- Covers the connectors and motor plugs behind the first motor of a welding robot.
- Datum: x forward from the motor's axis, y sideways from it, z above the floor.
- Motor: 130 square, so its back is at x -65. Its plugs reach x -87, and the upper one ends at z 442.
- A bracket behind it offers four M4 threads in the plane x -144, at y ±22, z 300 and 415.
- The turret's round body and cheeks, of radius 103, rise to about z 345 beside the cover's front.
- Two 10 mm cables with a 2.5 mm earth core, and the second motor's leads of 8 and 5 mm, leave forward past a rear corner of the motor.
- Some customers lead a hose pack of up to 34 mm out on the near side, centred on z 402. For the others that side stays shut.
- Spatter and dust; taken off for service. 800 a year.

The cover has to come straight off backwards, so it is a hood open at the front and below. 2 mm DC01, laser-cut, bent and powder coated, is enough against spatter.

It is 144 wide and reaches from x -146 to -67, 2 short of the motor. The top at z 450 leaves 6 over the upper plug. The cables go out through the open front.

The lower edges of the sides are stepped. They reach down to z 287 at the back, but only to about 349 at the front, so that they pass over the turret's cheeks.

For the hose pack, the near side has a U-shaped knock-out, slit 1.5 wide and held by three bridges of 3. Broken out, it leaves an opening 37.5 wide that runs to the front edge, so a hose with its ends fitted can be laid in from there.

Four 4.5 holes in the back take the screws. The top runs unbroken to x -67, because the upper plug lies right under its front edge. A small lip turned up there would serve no need, and its cut-out, 28 wide and 16 long, would let spatter fall on the plug.

The part in OpenSCAD (millimetres):

```openscad
// Cable cover.

$fn = 96;
eps = 0.01;

CLEAR_4 = 4.5;
SHEET = 2;
BEND = 2;
COVER_BACK = -146;
COVER_FRONT = -67;
COVER_HALF = 72;
COVER_LOW = 287;
COVER_TOP = 450;
COVER_SCREWS = [for (y = [-22, 22], z = [300, 415]) [y, z]];
// in the near side, for a dress pack: centre of its round end, width
KNOCK_OUT = [[-112, 402], 36];
SLIT = 1.5;
BRIDGE = 3;
STRIP_LOW = 270;

side = [
    [COVER_BACK, COVER_LOW], [-89, COVER_LOW], [-89, 293], [-82, 293], [-82, 345],
    [COVER_FRONT, 349], [COVER_FRONT, COVER_TOP], [COVER_BACK + 5, COVER_TOP],
    [COVER_BACK + 5, COVER_TOP - 5], [COVER_BACK, COVER_TOP - 5]
];
x = KNOCK_OUT[0][0];
z = KNOCK_OUT[0][1];
wide = KNOCK_OUT[1];

function arc(centre, r, from, to, steps = $fn / 4) =
    [for (i = [0:steps]) let (a = from + (to - from) * i / steps) centre + r * [cos(a), sin(a)]];

// A bent sheet: its outer corner at the origin, and the lengths of its legs along both axes.
module angle_section(u, v, thick = SHEET, bend = BEND) {
    c = [bend + thick, bend + thick];
    polygon(concat(
        [[u, 0], [u, thick]],
        arc(c, bend, 270, 180),
        [[thick, v], [0, v]],
        arc(c, bend + thick, 180, 270)
    ));
}

// Extrudes an XZ profile to both sides of the middle.
module across_y(half) {
    rotate([90, 0, 0])
        linear_extrude(2 * half, center = true)
            children();
}

module oval(wide) {
    hull()
        for (u = [x, 2 * COVER_FRONT - x])
            translate([u, z]) circle(d = wide);
}

module slits() {
    difference() {
        intersection() {
            difference() {
                oval(wide + SLIT);
                oval(wide - SLIT);
            }
            translate([COVER_BACK, COVER_LOW])
                square([COVER_FRONT - BRIDGE - COVER_BACK, COVER_TOP - COVER_LOW]);
        }
        translate([COVER_BACK, z - BRIDGE / 2])
            square([x - COVER_BACK, BRIDGE]);
    }
}

module cover() {
    difference() {
        union() {
            // back and sides
            intersection() {
                translate([0, 0, COVER_LOW])
                    linear_extrude(COVER_TOP - COVER_LOW)
                        for (m = [0, 1])
                            mirror([0, m, 0])
                                translate([COVER_BACK, -COVER_HALF])
                                    angle_section(COVER_FRONT - COVER_BACK, COVER_HALF + eps);
                across_y(COVER_HALF + 1) polygon(side);
            }
            // back strip, bent over at the top
            across_y(COVER_HALF - 5)
                translate([COVER_BACK, COVER_TOP])
                    mirror([0, 1, 0])
                        angle_section(10, COVER_TOP - STRIP_LOW);
            // top
            translate([COVER_BACK + 5, -(COVER_HALF - SHEET - 0.5), COVER_TOP - SHEET])
                cube([COVER_FRONT - COVER_BACK - 5, 2 * (COVER_HALF - SHEET - 0.5), SHEET]);
        }
        for (spot = COVER_SCREWS)
            translate([COVER_BACK - eps, spot[0], spot[1]])
                rotate([0, 90, 0])
                    cylinder(d = CLEAR_4, h = SHEET + 2 * eps);
        translate([0, SHEET - COVER_HALF + eps, 0])
            rotate([90, 0, 0])
                linear_extrude(SHEET + 2 * eps)
                    slits();
    }
}

cover();
```
